A small robot's servos drive their joints through wheels that keep side loads off the servo. This is the wheel on the servo. The datum is the top of the servo's collar, on the output axis; z is away from the servo, in mm.

- Output: 25-tooth spline, 5.9 across, from z = 0 to 3.8, with an M3 thread in its end.
- Retainer: M3 pan screw with a washer 9 across and 0.8 thick.
- Mating wheel: 22 teeth, module 1, 20° pressure angle, teeth from z = 0.5 to 6.5, on an axis 22 away.
- Ratio: one to one.
- Torque: 4.5 N m at stall, in both directions.
- It must not rub on the collar.
- Dry room, with condensation possible.
- Six are needed a year.

Ratio and centres settle the teeth: 22 of module 1, hobbed, with a 24 mm tip circle. The face is 6 mm wide to match the other wheel. The teeth are cut 0.1 mm thin for backlash.

At stall the tooth force is 4.5 N m / 11 mm = 409 N. With a form factor of 0.33 the root sees 409 / (6 × 1 × 0.33) = 207 MPa. C45 steel yields at about 370 MPa, and zinc plating guards it against condensation.

The underside lies 0.5 mm clear of the collar. The socket runs right through and is 0.08 mm wider than the spline, and the washer only stops the wheel from rising, so a loose wheel would drop the whole 0.5 mm and rub. It is therefore fixed on the spline with retaining compound, over 0.5 mm shims that are drawn out once it has set. The compound goes into the socket and not onto the spline, so that it is pushed up, away from the servo's bearing. It sets slowly on zinc, so an activator goes on first. Wheel and servo are then replaced together, as the heat that frees the compound would spoil the servo. The broached socket takes the spline over the remaining 3.3 mm. Its 25 teeth, 0.26 mm wide at the root, carry 1,500 N at about 70 MPa in shear.

Above the socket a recess 15 mm wide and 2.7 mm deep takes the washer and most of the screw's head. It leaves 2.25 mm of rim under the tooth roots.

CAD program (CadQuery, mm):

```python
"""Servo gear. Its underside lies on z = 0, which is 0.5 above the top of the servo's collar.
Retaining compound in the socket holds it there, set over 0.5 shims that are then drawn out."""

import math
import cadquery as cq

SERVO_UP = 10
COLLAR_H = 1.6
SPLINE_D = 5.9
SPLINE_H = 3.8
SPLINE_TEETH = 25
SPLINE_TOP = SERVO_UP + COLLAR_H + SPLINE_H
MODULE = 1
PRESSURE_ANGLE = 20
BACKLASH = 0.1
TEETH = 22
GEAR_W = 6
GEAR_UP = SERVO_UP + COLLAR_H + 0.5  # underside of the teeth above the servo's ears
SOCKET_H, GEAR_RIM, SPLINE_PILOT = SPLINE_TOP - GEAR_UP, 3.5, 5.4


def gear_outline(teeth):
    """Involute teeth, the first on +x."""
    pitch_r = MODULE * teeth / 2
    base, tip, root = pitch_r * math.cos(math.radians(PRESSURE_ANGLE)), pitch_r + MODULE, pitch_r - 1.25 * MODULE

    def involute(r):
        angle = math.acos(min(base / r, 1))
        return math.tan(angle) - angle

    def spot(r, angle):
        return r * math.cos(angle), r * math.sin(angle)

    half = (math.pi * MODULE / 2 - BACKLASH) / (2 * pitch_r) + involute(pitch_r)
    flank = [(r, half - involute(r)) for r in (base + (tip - base) * k / 4 for k in range(5))]
    step = 2 * math.pi / teeth
    outline = cq.Workplane("XY").moveTo(*spot(root, -half))
    for mid in (k * step for k in range(teeth)):
        rising, falling = ([spot(r, mid + side * angle) for r, angle in flank] for side in (-1, 1))
        outline = (
            outline.lineTo(*rising[0])
            .spline(rising[1:], includeCurrent=True)
            .threePointArc(spot(tip, mid), falling[-1])
            .spline(falling[-2::-1], includeCurrent=True)
            .lineTo(*spot(root, mid + half))
            .threePointArc(spot(root, mid + step / 2), spot(root, mid + step - half))
        )
    return outline.close()


def spline_socket():
    """Corners of the socket for a servo's 25-tooth spline, 5.9 across."""
    outer, inner, step = SPLINE_D / 2 + 0.04, SPLINE_PILOT / 2 + 0.02, 2 * math.pi / SPLINE_TEETH
    tooth = [(outer, -0.17), (inner, -0.13), (inner, 0.13), (outer, 0.17)]
    return [(r * math.cos((k + part) * step), r * math.sin((k + part) * step)) for k in range(SPLINE_TEETH) for r, part in tooth]


teeth = TEETH

gear = (
    gear_outline(teeth)
    .extrude(GEAR_W)
    .cut(cq.Workplane("XY").polyline(spline_socket()).close().extrude(GEAR_W))
    .cut(cq.Workplane("XY", origin=(0, 0, SOCKET_H)).circle(MODULE * teeth / 2 - GEAR_RIM).extrude(GEAR_W))
)

result = gear
```
